We need the deck of a racing quadcopter, 5,000 a year. It closes the clamp on four arms lying beneath it and carries the electronics on top.

Datum: centre of the plate, nose toward -y.

- Arms: M3 screws come up from below at (±16, ±28) and (±7.7, ±20.8). Once the craft is built, nobody can hold a nut on the deck for any of them. The rear outer pair, at (±16, 28), runs on above the deck and carries the pod that covers the boards.
- Board stack: M2 screws at (±10, ±10).
- Camera holder: M2 screws at (±4, -30).
- A 15 mm battery strap passes round the middle, where it may be no more than 32 mm wide.
- Two 3.4 mm battery leads leave over the rear edge, side by side about the centre line, and must be tied down near y = 29. A rubber channel 13 mm long, pushed onto that edge, keeps it from chafing them.

Each arm brings 16.5 N upward, acting 68 mm outside the plate's edge. Expect crashes, dust and dry weather.

Every interface is a hole or an edge in one plane, so the plate is routed from 2 mm phenolic laminate, which also insulates the boards' underside. The laminate is soft, so it adds to the arms' flexing under thrust.

Since nobody can hold nuts on the deck for the arm screws, their eight holes are 4.2 mm for press-in nuts. I let the four corners swell into lobes that leave about 4 mm of laminate or more round the outer nuts. Between the lobes the plate narrows to a 30 mm waist with 18.5 mm of straight edge, so the 15 mm strap lies flat and cannot wander far fore or aft.

The M2 screws get 2.2 mm holes. Two 3.2 mm holes at (±4.8, 29.2) let a cable tie pass round both battery leads. There is a 10 x 16 mm window in the middle. The top outer edge is broken by 0.3 mm.

The part in CadQuery (millimetres):

```python
"""Upper plate."""

import math
import cadquery as cq

MOTOR_X, MOTOR_Y = 72, 76.5
STUD_X, STUD_Y = 16, 28  # outer arm screws; the rear pair carries the pod
ARM_SCREW_PITCH = 11
PLATE_T = 2
EDGE_BREAK = 0.3
ARM_ANGLE = math.degrees(math.atan2(MOTOR_Y - STUD_Y, MOTOR_X - STUD_X))
M2_CLEAR, M3_CLEAR, CLINCH_HOLE = 2.2, 3.2, 4.2
DECK_CORNER = [(15, 13, 14), (24.5, 29.5, 5), (17, 35, 5), (8, 33.5, 12)]
PLATE_WINDOW = (10, 16, 3)
TIE_X = 4.8
TIE_Y = 29.2
STACK_PITCH = 20
HOLDER_SCREW_X, HOLDER_SCREW_Y = 4, -30
CORNERS = [(-1, 1), (-1, -1), (1, -1), (1, 1)]  # rear right, front right, front left, rear left
STACK_HOLES = [(sx * STACK_PITCH / 2, sy * STACK_PITCH / 2) for sx, sy in CORNERS]
INNER_X = STUD_X - ARM_SCREW_PITCH * math.cos(math.radians(ARM_ANGLE))
INNER_Y = STUD_Y - ARM_SCREW_PITCH * math.sin(math.radians(ARM_ANGLE))
ARM_HOLES = [(sx * x, sy * y) for x, y in ((STUD_X, STUD_Y), (INNER_X, INNER_Y)) for sx, sy in CORNERS]
HOLDER_HOLES = [(sx * HOLDER_SCREW_X, HOLDER_SCREW_Y) for sx in (-1, 1)]


def rounded(corners):
    """A sketch through corners (x, y, radius)."""
    points = [c[:2] for c in corners]
    sketch = cq.Sketch().polygon(points + points[:1])
    for x, y, radius in corners:
        sketch = sketch.reset().vertices(cq.selectors.NearestToPointSelector((x, y, 0))).fillet(radius)
    return sketch.reset()


def both_sides(half):
    """Corners of one side, and their mirror images across x = 0."""
    return half + [(-x, y, r) for x, y, r in half[::-1] if x]


def four_corners(corner):
    return both_sides([(x, -y, r) for x, y, r in corner[::-1]] + corner)


holes = [(CLINCH_HOLE, ARM_HOLES), (M2_CLEAR, STACK_HOLES + HOLDER_HOLES), (M3_CLEAR, [(s * TIE_X, TIE_Y) for s in (-1, 1)])]

plate = (
    cq.Workplane("XY")
    .placeSketch(rounded(four_corners(DECK_CORNER)))
    .extrude(PLATE_T)
    .faces(">Z")
    .edges()
    .chamfer(EDGE_BREAK)
)

window_x, window_y, window_r = PLATE_WINDOW
window = cq.Workplane("XY").rect(window_x, window_y).extrude(PLATE_T).edges("|Z").fillet(window_r)
plate = plate.cut(window)

for d, places in holes:
    plate = plate.cut(cq.Workplane("XY").pushPoints(places).circle(d / 2).extrude(PLATE_T))

result = plate
```
